At each front corner of a welded subsea frame, a short member runs inward at 45° from the side rail, which is 80 mm wide and 40 mm high. Distances run along its outer face from that corner. A 55 mm wide post, 30 mm deep from the outer face, stands on top at 152 mm. The front rail's end is welded to the inner face from 127 to 240 mm, where a 3 mm closing plate ends flush with it. An actuator's deck covers the top beyond a 45° line that meets the outer edge at 222 mm, and nearly all of it behind another that meets the edge at 75 mm; the two lines converge inward. The joint to the side rail passes on about 420 N m when the arms are loaded. The frame floods in sea water down to 300 m; twelve members a year serve left and right.

This is aluminium 6061-T6 box, 80 × 40 × 3 mm, to match the side rail's faces. Sawn stock suits it: one end is mitred at 22.5°, half the 45° turn, and the other is cut square for the closing plate. The outer face is 237 mm long, which with the 3 mm plate reaches the 240 mm where the front rail ends.

The closed hollow has to flood and vent, but post and deck cover most of its top. One 8 mm hole goes straight through both walls, 192.5 mm from the corner and 15 mm in from the outer face. That leaves 9 mm to the post and about 6 mm to the deck's edge. Because the hole runs right through and the section is symmetric, the piece turned upside down fits the other side, so left and right are one part.

The part in CadQuery (millimetres):

```python
"""Front corner.

x = 0 is midway along the outer face, which lies at y = -40; that face meets the side rail's at x = 118.5. z = 0 is at mid-height.
"""

from math import radians, tan
import cadquery as cq

RAIL_W, RAIL_H = 80, 40
RAIL_WALL = 3
MITRE = 22.5
FRONT_CORNER_L = 237  # along the outer face; the closing plate brings it flush with the front rail
FLOOD_D = 8  # the rails flood and drain through their undersides and vent through their tops
CORNER_FLOOD = (-74, -25)

length = FRONT_CORNER_L
back = RAIL_W * tan(radians(MITRE))

outline = (
    cq.Workplane("XY")
    .polyline([
        (-length / 2, -RAIL_W / 2),
        (length / 2, -RAIL_W / 2),
        (length / 2 - back, RAIL_W / 2),
        (-length / 2, RAIL_W / 2),
    ])
    .close()
    .extrude(RAIL_H, both=True)
)
flood_hole = cq.Workplane("XY").center(*CORNER_FLOOD).circle(FLOOD_D / 2).extrude(RAIL_H, both=True)

result = (
    cq.Workplane("YZ")
    .rect(RAIL_W, RAIL_H)
    .rect(RAIL_W - 2 * RAIL_WALL, RAIL_H - 2 * RAIL_WALL)
    .extrude(length / 2, both=True)
    .intersect(outline)
    .cut(flood_hole)
)
```
